We need a replaceable arm for a quadcopter, 12,000 a year, half for each hand. Take the motor's axis as datum, with x pointing outward, in mm.

The arm is clamped flat between plates by M3 screws at (-78.8, 0) and (-56.7, 43.5); the other hand is the mirror image. The motor stands on top, with M3 screws on an 8 radius at -45°, 45° and 135°. The head of its shaft screw, 4.7 across, hangs 0.8 below the motor's foot and turns. The motor's bell has a radius of 14.4 and should not take the first hit in a crash.

Full thrust is 18 N upward at the motor. Three leads of 1.7 diameter run inward along the line to the first screw. Our sheet shop cannot extract conductive dust; the cutter for this job is 2.5 across.

Both faces are flat, so one outline turned over serves both hands. I rout it from 6 mm phenolic laminate.

The main strut runs straight to the far screw and is 8 mm wide, enough for three leads side by side. A 7 mm stay branches off to the second screw and stops the arm from swinging. If the strut carries all the thrust, the worst place is its root hole, where 4.8 mm remains: 18 × 78.8 / (4.8 × 6² / 6) = 49 MPa, against about 100 for the laminate. It is strong enough but springy.

Two tapered prongs reach 25 mm from the axis, 10.6 mm past the bell, and meet flat ground or a wall before it does. They don't keep out a slender obstacle: a 40 mm pole coming straight along the arm enters between them and hits the bell first, 1.3 mm short of the prongs. After such a hit, check that the bell still runs true. So the arm as drawn misses this need. Longer prongs would not close the gap; the head must also fill a circle of 16 mm radius about the axis, 1.6 mm past the bell, so that an upright pole meets the arm first from any side. A 6.5 mm hole clears the turning screw head. The tight inner corners have a radius of 1.3 mm, which the 2.5 mm cutter can reach.

CAD program (FreeCAD, mm):

```python
"""Arm."""

import FreeCAD as App
import Part
from FreeCAD import Vector
from math import atan2, cos, degrees, hypot, radians, sin, tan

MOTOR_X, MOTOR_Y = 87.5, 67.5
MID_POST = (25, 19.5)
END_POST = (16, MOTOR_Y)
SIDES = (-1, 1)
M3_CLEAR = 3.2
ARM_T = 6
ARM_ANGLE = degrees(atan2(MOTOR_Y - MID_POST[1], MOTOR_X - MID_POST[0]))
ARM_L = hypot(MOTOR_X - MID_POST[0], MOTOR_Y - MID_POST[1])
STRUT_W, STAY_W, ROOT_TAIL = 8, 7, 5.5
FORK_X = -41.5
STAY_END = ((END_POST[0] - MOTOR_X) * cos(radians(ARM_ANGLE)), (MOTOR_X - END_POST[0]) * sin(radians(ARM_ANGLE)))
PRONG_L, PRONG_HALF, PRONG_TAPER = 25, 7.5, 11.5
ARM_CORNER_R = 1.3
FOOT_R, FOOT_SCREWS = 8, (-45, 45, 135)  # motor foot: M3 on a 16 circle
SHAFT_ROOM_D = 6.5  # room for the shaft's end screw


def outline(corners):
    """The face inside anticlockwise corners (x, y, radius)."""
    points, bends = [Vector(x, y, 0) for x, y, _ in corners], []
    for k, (point, (_, _, radius)) in enumerate(zip(points, corners)):
        into, out = (point - points[k - 1]).normalize(), (points[(k + 1) % len(points)] - point).normalize()
        turn = into.getAngle(out)
        reach, rise = radius * tan(turn / 2), radius * (1 / cos(turn / 2) - 1)
        bends.append((point - into * reach, point + (out - into).normalize() * rise, point + out * reach))
    edges = []
    for before, (start, middle, end) in zip(bends[-1:] + bends, bends):
        edges.append(Part.LineSegment(before[2], start).toShape())
        edges.append(Part.Arc(start, middle, end).toShape())
    return Part.Face(Part.Wire(edges))


def turned(x, y, angle):
    return x * cos(radians(angle)) - y * sin(radians(angle)), x * sin(radians(angle)) + y * cos(radians(angle))


def arm_head():
    """The motor end, anticlockwise from the strut: two prongs and the lobe round the inner screw."""
    slope = tan(radians(PRONG_TAPER))
    tip, notch = PRONG_HALF - PRONG_L * slope, PRONG_HALF / (1 + slope) / cos(radians(45))
    blend = (notch - STRUT_W / 2) / tan(radians(45 - PRONG_TAPER))
    prongs = [[(*turned(PRONG_L, s * tip, angle), 2.8) for s in SIDES] for angle in (-45, 45)]
    return [(-blend, -STRUT_W / 2, 20), *prongs[0], (notch, 0, ARM_CORNER_R), *prongs[1],
            (0, notch, ARM_CORNER_R), (-6.2, 13.4, 5), (-12.6, 9, 5), (-11.9, STRUT_W / 2, ARM_CORNER_R)]


lean = degrees(atan2(STAY_END[1], STAY_END[0] - FORK_X))
crotch = [FORK_X + STRUT_W / 2 / tan(radians(lean)) + s * STAY_W / 2 / sin(radians(lean)) for s in SIDES]
stay_tip = [Vector(*STAY_END, 0) + Vector(*turned(STAY_W / 2, s * STAY_W / 2, lean), 0) for s in SIDES]
root = -ARM_L - ROOT_TAIL
corners = [*arm_head(), (crotch[1], STRUT_W / 2, 10), *[(p.x, p.y, STAY_W / 2 - 0.1) for p in stay_tip],
           (crotch[0], STRUT_W / 2, ARM_CORNER_R), (root, STRUT_W / 2, 2.5), (root, -STRUT_W / 2, 2.5)]

arm = outline(corners).extrude(Vector(0, 0, ARM_T))
holes = [Part.makeCylinder(M3_CLEAR / 2, ARM_T, Vector(x, y, 0))
         for x, y in ((-ARM_L, 0), STAY_END, *[turned(FOOT_R, 0, angle) for angle in FOOT_SCREWS])]
holes.append(Part.makeCylinder(SHAFT_ROOM_D / 2, ARM_T))

result = arm.cut(holes)
Part.show(result)
```
